- Back of a hand-held joystick unit, which hangs on a robot's side when not in use.
- Datum: the middle of the back, y up.
- Case in front: 74 × 142 mm with 5 mm corners, M3 threads at x ±27, y ±66. It is hollow behind the hanging points.
- Holder behind: a flat steel face with two 4 mm pins at x ±18, y 12, standing out 4 mm.
- Two magnets, 20 mm across and 3 mm thick, are to pull the unit against the steel.
- A helper hangs it up and takes it off, without tools.
- Load: the unit's own weight, and knocks. 2 a year.

Two jobs are kept apart here: the pins carry the weight, and the magnets only keep the unit from swinging off them.

The lid is a 3 mm plate of 6061-T6, laser-cut to the case's outline. Its thickness equals the magnets', so they sit in 20.1 mm through holes at y ±35, flush on both sides. They then touch the painted holder directly, and the aluminium round them does not short their field. They are glued in round their rims, flush with the back; loose in their holes, they would stay on the steel when the helper takes the unit off.

The pin holes are 4.5 mm for 4 mm pins, which lets the unit find its place with 0.25 mm of play all round. The pins pass through the lid and 1 mm into the hollow case.

Four countersunk M3 screws hold it. Their heads lie flush, so nothing keeps the magnets off the holder.

CAD program (OpenSCAD, mm):

```openscad
// Unit lid.

$fn = 96;
eps = 0.01;

SIDES = [-1, 1];
CLEARANCE_3 = 3.4;
CLEARANCE_4 = 4.5;
UNIT = [74, 142, 24];

HOLDER_PINS = [for (s = SIDES) [s * 18, 12]];  // the unit hangs on these, and its magnets keep it there
UNIT_LID_T = 3;
UNIT_LID_R = 5;
UNIT_BOLT = [27, 66];
UNIT_BOLT_HEAD = 2.24 * 3;  // ISO 10642 head
MAGNET = [20, 3];
MAGNET_AT = [for (s = SIDES) [0, s * 35]];

module rect(size, r) {
    offset(r = r)
        square([size[0] - 2 * r, size[1] - 2 * r], center = true);
}

module through_hole(d) {
    translate([0, 0, -eps])
        cylinder(d = d, h = UNIT_LID_T + 2 * eps);
}

// A through hole with a 90 degree countersink at z = 0.
module sunk_hole(d, head) {
    through_hole(d);
    translate([0, 0, -eps])
        cylinder(r1 = head / 2 + eps, r2 = d / 2, h = (head - d) / 2 + eps);
}

difference() {
    linear_extrude(UNIT_LID_T)
        rect(UNIT, UNIT_LID_R);

    for (p = MAGNET_AT)
        translate(p)
            through_hole(MAGNET[0] + 0.1);

    for (i = SIDES, j = SIDES)
        translate([i * UNIT_BOLT[0], j * UNIT_BOLT[1]])
            sunk_hole(CLEARANCE_3, UNIT_BOLT_HEAD);

    for (p = HOLDER_PINS)
        translate(p)
            through_hole(CLEARANCE_4);
}
```
